The strap of a knee brace ends in this loop, which hooks into a lever buckle. Datum: middle of the buckle's underside; x toward the lever's pin, z off the base.

- Strap: 50 × 1.5 mm, doubled back through this part. It pulls 150 N, away from the pin and 55° down toward the leg.
- Ledge: its face at x = −14.5 takes the pull; its top is at z = 4.4.
- Pocket: 18.6 mm wide, floor at z = 2.4, ending at x = 14.6.
- Lever pin: x = 13, z = 8.2, in a knuckle of 2.5 mm radius. The shut lever covers the pocket from x = −11 inward, with a middle slot 9.6 mm wide up to x = 5. Its underside is at z = 5.7 under the knuckle, from x = 10.5 on, and is relieved to z = 6.2 over the rest of the foot, which can so flex without pushing the lever open. Its turned-up tips overhang to x = −16, and are above z = 10 from x = −13 outward.
- The pull must not open the lever.
- With the lever open, this part swings 15° about the pin and draws out.
- Sweat; 8,000 a year.

The strap pulls downhill, so it tries to lever the inner end up. I let it: the foot runs on to a toe directly under the knuckle. The lift then goes straight into the pin and cannot turn the lever.

The foot is 18 mm wide and 3 mm thick, and its end face bears on the ledge. A 9 mm tab on top fills the lever's slot.

Bending is worst over the ledge. The neck there is 20 × 4.4 mm, and 150 × 14 / 64.5 = 33 MPa, which glass-filled nylon carries. The loop is 3.6 mm thick.

Outside the buckle the part curves down by 55°, so the loop lies in line with the strap. Its slot is 52.6 mm wide, and the rim is rounded by 1 mm where the strap runs over it. All of it comes from a two-part mould whose parting follows the underside.

CAD program (CadQuery, mm):

```python
"""Buckle tongue. Its toe tucks under the lever's knuckle, so the strap's pull bears on the pin and can't open the lever. Its neck is thicker than its loop, as it is bent most over the ledge."""

import math
import cadquery as cq

PLAY = 0.2
STRAP_W = 50
AXLE_X = 13
LEVER_Z0 = 5.7
LEDGE_X = -14.5
FOOT_W = 18
FOOT_T = 3
TOE_X = 14
GUIDE_LEAD = 1
FOOT_Z, FOOT_ROOT_R = LEVER_Z0 - PLAY, 1.2
TAB_W, TAB_X, SHOULDER_X, NECK_W, NECK_T, FLARE_W, LOOP_W = 9, 4.7, -13, 20, 4.4, 30, 62
TONGUE_Z, TONGUE_T, TONGUE_BEND_X, TONGUE_R, TONGUE_TURN = 4.5, 3.6, -18, 25, 55
LOOP_AT, LOOP_SLOT, LOOP_END = 2.5, (9.5, 16), 23  # places along the tongue's last flat


def sin(a): return math.sin(math.radians(a))


def cos(a): return math.cos(math.radians(a))


def tan(a): return math.tan(math.radians(a))


def rect(x0, x1, y0, y1, z, r):
    """A rounded rectangle on the level z, ready to extrude."""
    sketch = cq.Sketch().rect(abs(x1 - x0), abs(y1 - y0)).vertices().fillet(r)
    return cq.Workplane("XY", origin=((x0 + x1) / 2, (y0 + y1) / 2, z)).placeSketch(sketch)


def on_bend(x, z, r, turn):
    """The point on a bend that starts at (x, z), heading for -X, and turns down."""
    return (x - r * sin(turn), z - r + r * cos(turn))


def on_flat(along, up=0):
    """The point on the tongue's last flat, at a height above its underside."""
    x, z = on_bend(TONGUE_BEND_X, TONGUE_Z + up, TONGUE_R + up, TONGUE_TURN)
    return (x - along * cos(TONGUE_TURN), z - along * sin(TONGUE_TURN))


def at(along):
    return on_flat(along, TONGUE_T / 2)[0]


tip, top, sole = on_flat(LOOP_END + 4), TONGUE_Z + NECK_T, FOOT_Z - FOOT_T
back_x, back_r = TONGUE_BEND_X + (NECK_T - TONGUE_T) / tan(TONGUE_TURN), TONGUE_R + TONGUE_T
foot = [(FOOT_W / 2 - GUIDE_LEAD, sole), (FOOT_W / 2, sole + GUIDE_LEAD), (FOOT_W / 2, FOOT_Z)]
foot += [(-y, z) for y, z in foot[::-1]]


def outline(z):
    """The tongue's outline on the level z; a corner is (x, y, radius)."""
    grow = (top - z) * tan(0.6)
    half = [
        (TAB_X - 0.4 + grow, TAB_W / 2 + grow, 1),
        (SHOULDER_X + grow, TAB_W / 2 + grow, 2.5),
        (SHOULDER_X + grow, NECK_W / 2 + grow, 1),
        (TONGUE_BEND_X - 3, NECK_W / 2 + grow, 12),
        (at(LOOP_AT) + grow, FLARE_W / 2 + 3 + grow, 6),
        (at(LOOP_AT) + grow, LOOP_W / 2 + grow, 3),
        (at(LOOP_END) - grow, LOOP_W / 2 + grow, 3),
    ]
    corners = [*half, *[(x, -y, r) for x, y, r in half[::-1]]]
    points = [cq.Vector(x, y, z) for x, y, _ in corners]
    face = cq.Face.makeFromWires(cq.Wire.makePolygon(points, close=True))
    for point, (_, _, r) in zip(points, corners):
        corner = min(face.Vertices(), key=lambda v: (v.Center() - point).Length)
        face = face.fillet2D(r, [corner])
    return face.outerWire()


profile = (
    cq.Workplane("XZ")
    .moveTo(TAB_X, TONGUE_Z)
    .lineTo(TONGUE_BEND_X, TONGUE_Z)
    .threePointArc(on_bend(TONGUE_BEND_X, TONGUE_Z, TONGUE_R, TONGUE_TURN / 2), on_flat(0))
    .lineTo(*tip)
    .lineTo(*on_flat(LOOP_END + 4, TONGUE_T))
    .lineTo(*on_bend(back_x, top, back_r, TONGUE_TURN))
    .threePointArc(on_bend(back_x, top, back_r, TONGUE_TURN / 2), (back_x, top))
    .lineTo(TAB_X, top)
    .close()
    .extrude(LOOP_W, both=True)
)
slot = rect(
    at(LOOP_SLOT[1]) - 0.3, at(LOOP_SLOT[0]) + 0.3, -STRAP_W / 2 - 1.3, STRAP_W / 2 + 1.3, top, r=1.8
).extrude(tip[1] - top, taper=0.6)

body = (
    cq.Workplane(obj=cq.Solid.makeLoft([outline(tip[1]), outline(top + 1)], True))
    .intersect(profile)
    .cut(slot)
)
loop_face = body.faces().filter(lambda f: f.innerWires() and f.normalAt().z > 0).val()
body = body.newObject(loop_face.innerWires()[0].Edges()).fillet(1)  # the strap runs over this rim

body = body.union(
    cq.Workplane("YZ", origin=(LEDGE_X, 0, 0)).polyline(foot).close().extrude(TOE_X - LEDGE_X)
)
# the hollow edges where the tab and the neck stand on the foot
body = body.edges(
    cq.selectors.BoxSelector(
        (LEDGE_X, -FOOT_W / 2 + 0.1, FOOT_Z - 0.1), (TAB_X + 0.5, FOOT_W / 2 - 0.1, FOOT_Z + 0.1)
    )
).fillet(FOOT_ROOT_R)

toe = (
    cq.Workplane("XZ")
    .polyline([(AXLE_X - 0.5, sole), (TOE_X, sole), (TOE_X, sole + 0.7)])
    .close()
    .extrude(FOOT_W, both=True)
)
core = rect(
    SHOULDER_X + 2, TAB_X - 3.5, 2.5 - TAB_W / 2, TAB_W / 2 - 2.5, sole, r=1.5
).extrude(FOOT_T, taper=3)  # cores out the tab

result = body.cut(toe).cut(core)
```
